- Closes the inner end of a tube in which a robot's sprung bumper stay slides; also the stay's last stop.
- Datum: the tube's end face; positive outward.
- Tube: aluminium, 30 mm outside, 24 mm inside, welded to the plug.
- Stay: its tail, a ring of 15 to 17 mm diameter, arrives at −6 mm after the full 100 mm stroke.
- An M8 bolt on the axis screws through the plug, with a lock nut outside. It guides a return spring of 14 mm diameter, which presses on the plug with up to 78 N.
- Worst case: the whole carrier pushes on one stay at full stroke, 4.2 kN.
- Mud and rain.
- 120 a year.

Everything the stay can push ends in this plug's weld, so I start there. The head is 30 mm across, flush with the tube, and its edge toward the tube has a 1.5 mm chamfer. That makes a groove for a weld all round: about 134 mm², so 4.2 kN gives 31 MPa. Even aluminium softened by welding carries that.

A 23.7 mm spigot centres the plug in the 24 mm bore. It is 6 mm long, so its face lies exactly where the stay's tail should stop, and it gives the spring a flat seat.

With a 4 mm head the thread is 10 mm long, eight turns of M8. It is tapped after welding, in line with the tube; a thread cut before could end up askew and lead the bolt against the stay.

The plug is 6061, like the tube it is welded to, and turned from bar with its weld chamfer.

The model, in FreeCAD:

```python
"""Guide plug."""

import FreeCAD as App
import Part
from FreeCAD import Vector

GUIDE_D = 30
GUIDE_WALL = 3
GUIDE_PLUG = (6, 4)


def section(*points):
    """The half section of a round piece, from (diameter, z); a third number chamfers that corner."""
    corners = [Vector(p[0] / 2, 0, p[1]) for p in points]
    outline = []
    for i, p in enumerate(points):
        corner = corners[i]
        if len(p) > 2:
            for neighbour in (corners[i - 1], corners[(i + 1) % len(corners)]):
                outline.append(corner + (neighbour - corner).normalize() * p[2])
        else:
            outline.append(corner)
    return Part.Face(Part.makePolygon(outline + outline[:1]))


(spigot, head), seat = GUIDE_PLUG, GUIDE_D - 2 * GUIDE_WALL - 0.3
profile = section((8, -spigot), (seat, -spigot, 0.5), (seat, 0), (GUIDE_D, 0, 1.5), (GUIDE_D, head, 0.5), (8, head))

result = profile.revolve(Vector(0, 0, 0), Vector(0, 0, 1), 360)
Part.show(result)
```
